Each folding arm of a spraying drone is locked by a hand-turned plastic sleeve with an internal M45 × 3 thread, and this part gives that thread something to run on. It sits on the arm's aluminium tube, 36 mm outside with a 1.5 mm wall, against a 40.5 mm collar whose face is 53 mm from the hinge pin; the closed sleeve ends 72 mm from the pin, and when opened it leaves the thread toward the motor and must start again easily from there. The sleeve may pass on 26 N·m of the arm's bending and up to 5 N·m from the hand, among dust and spray, and 120,000 are needed a year.

An M45 × 3 thread is 1.84 mm deep, more than the tube's whole wall, so the thread needs a ring of its own. I turn it from 6061-T6 tube, which wastes less metal than bar, and anodise it against wear and spray.

The 36.2 mm bore leaves 0.1 mm all round for adhesive. The bond covers π × 36 × 19 = 2,150 mm², so 5 N·m from the hand shears it at only 0.13 MPa. Under the thread's root about 2.5 mm of wall remains.

The ring fills the 19 mm from the collar to the end of the closed sleeve. Spread over that length, 26 N·m becomes a pair of forces of about 2 kN, a light load for a thread of this diameter.

The end toward the motor has a 2 mm chamfer, because the sleeve starts there every time the arm is locked.

The part in build123d (millimetres):

```python
"""Lock ring."""

from build123d import *

TUBE_D = 36
LOCK_D = 45
COLLAR_TO = 53
SLEEVE_TO = 72


def outline(points, corner=0):
    turning = sum(a[0] * b[1] - b[0] * a[1] for a, b in zip(points, [*points[1:], points[0]]))
    with BuildSketch() as sketch:
        Polygon(*(points if turning > 0 else points[::-1]), align=None)
        if corner:
            fillet(sketch.vertices(), corner)
    return sketch.sketch


def turned(profile, plane=Plane.XY, mode=Mode.ADD):
    """Revolves (radius, height) corners about the plane's normal."""
    revolve(plane.location * (Plane.XZ * outline(profile)), Axis(plane.origin, plane.z_dir), mode=mode)


LOCK_RING = [(LOCK_D / 2 - 2, SLEEVE_TO), (LOCK_D / 2, SLEEVE_TO - 2), (LOCK_D / 2, COLLAR_TO)]
LOCK_RING_BORE = TUBE_D + 0.2

with BuildPart() as part:
    turned([(LOCK_RING_BORE / 2, SLEEVE_TO), *LOCK_RING, (LOCK_RING_BORE / 2, COLLAR_TO)])

result = part.part
```
